A motor turns an autosampler's turret through this gear, which hangs under it. Datum: the face against the turret, z=0, on the axis.
- Turret: recess 124.6 mm across, 3 mm deep; pilots for 2.9 mm screws at radius 58.5, at 25°, 200° and 292° from the arm.
- Pinion: nylon, 18 teeth, module 0.8, 20°, axis at radius 43.2, z=−8 to −2. Ratio 7:1; 0.18 N m at the motor. No grease.
- A flat cable rolls in a loop above, between radii 33 and 60, and must not touch the pinion. Fixed fins carry it out to radius 38.5.
- A fixed stop at 140°, 3.8° wide, spans radii 54.4 to 65, top at z=−5.5. It must limit the arm to about −91° to 261°.
- A fixed optical switch at 134.5° reports home: 3.3 mm slot at radius 57, top at z=−9.2.
- Volume: 3,000 a year.

With 18 teeth on the pinion, 7:1 takes 126 internal teeth on a 100.8 mm pitch circle. Acetal runs dry against the nylon pinion, and moulding gives teeth, cable floor, stop and switch vane in one piece.

The teeth are 6.7 mm long and cover the pinion's full 6 mm. Above them a 1.3 mm web reaches in to radius 39.6. It is the cable's floor over the pinion and ends 1.1 mm from the fixed fins.

A 2.5 mm flange takes the three screws. Six small ribs on its edge leave only about 0.02 mm to the recess at the seat, so they centre the gear.

A lug 4.4° wide, at −125° from the arm, meets the stop from both sides: 360 − 4.4 − 3.8 leaves about 352° of turn. At full torque it takes 1.26 N m / 0.058 m = 22 N, or about 4 MPa at its root. Under it a 2 mm vane dips 4.3 mm into the switch, with 0.65 mm free on each side. In white acetal it would let some of the switch's infrared through, so it might not darken the switch and home could be missed. The gear is therefore moulded in acetal coloured with carbon black. The order must name that pigment, as some black dyes let infrared through too.

The model, in build123d:

```python
"""Ring gear."""

from math import acos, cos, degrees, pi, radians, sin, tan
from build123d import *

CUT = Mode.SUBTRACT
DRAFT = 0.6
VANE_R = 57
VANE_ANGLE = -125
RING_SCREW_R = 58.5
RING_SCREW_ANGLES = (25, 200, 292)
SHELF_R, SHELF_T = 39.6, 1.3  # the web is the flat cable's floor, over the pinion
MODULE = 0.8
RING_TEETH = 126


def polar(r, angle):
    return r * cos(radians(angle)), r * sin(radians(angle))


def outline(points, radius=0, grow=0):
    """A polygon, grown all round and with rounded corners."""
    with BuildSketch() as sketch:
        Polygon(*points, align=None)
        if grow:
            offset(amount=grow, kind=Kind.INTERSECTION)
        if radius:
            fillet(sketch.vertices(), radius)
    return sketch.sketch


def wedge(r0, r1, half):
    """Between two radii, and half degrees to each side of +X."""
    return outline([polar(r0, -half), polar(r1, -half), polar(r1, half), polar(r0, half)])


def pad(sketch, z0, z1, angle=DRAFT, mode=Mode.ADD):
    """Extrudes a sketch from z0 to z1; its sides lean in by the draft angle."""
    solid = Solid.extrude(sketch.face(), (0, 0, z1 - z0))
    if angle:
        solid = solid.draft(solid.faces().sort_by(Axis.Z)[1:-1], Plane.XY, angle if z1 > z0 else -angle)
    return add(Pos(0, 0, z0) * solid, mode=mode)


def boss(d, z0, z1, angle=DRAFT, mode=Mode.ADD):
    """A round boss or cored hole, d across at z1 and wider by its draft at z0."""
    root = d / 2 + abs(z1 - z0) * tan(radians(angle))
    return turned([(0, z0), (root, z0), (d / 2, z1), (0, z1)], mode)


def turned(points, mode=Mode.ADD):
    """Revolves a profile of (radius, height) about Z."""
    return add(Solid.revolve(Plane.XZ * outline(points).face(), 360, Axis.Z), mode=mode)


def gear(module, teeth, tip=1, root=1.25, play=0.1):
    """A 20 degree involute wheel with a tooth on +X; tip, root and play are in modules."""
    pitch = module * teeth / 2
    base, top, foot = pitch * cos(radians(20)), pitch + tip * module, pitch - root * module

    def flank(r, side, k=0):
        roll = acos(min(base / r, 1))
        half = (pi / 2 - play) / teeth + tan(radians(20)) - radians(20) - tan(roll) + roll
        return polar(r, 360 * k / teeth + side * degrees(half))

    with BuildLine() as tooth:
        for side in (-1, 1):
            ThreePointArc(flank(max(base, foot), side), flank(pitch, side), flank(top, side))
            if base > foot:
                Line(flank(foot, side), flank(base, side))
        Line(flank(top, -1), flank(top, 1))
        Line(flank(foot, 1), flank(foot, -1, 1))
    return Face(Wire([place * edge for place in PolarLocations(0, teeth).local_locations for edge in tooth.edges()]))


with BuildPart() as ring:
    turned([(SHELF_R, 0), (61.9, 0), (61.85, -2.5), (53.8, -2.5), (53.7, -8), (45, -8), (45, -SHELF_T), (SHELF_R, -SHELF_T)])
    with PolarLocations(61.7, 6):  # small ribs, a close fit in the recess, centre it in the turret
        boss(1.1, 0, -2.5)
    pad(gear(MODULE, RING_TEETH, 1.5, 0.75, -0.05), -SHELF_T, -8, 0, CUT)
    with Locations([polar(RING_SCREW_R, a) for a in RING_SCREW_ANGLES]):
        Hole(1.55)
    with Locations(Rot(0, 0, VANE_ANGLE)):  # the lug meets the stop, the vane under it darkens the theta sensor: carbon black stops the infrared
        pad(wedge(53.5, 61, 2.2), -2.5, -8.5)
        pad(wedge(VANE_R - 1, VANE_R + 1, 2.1), -8.5, -13.5)

result = ring.part
```
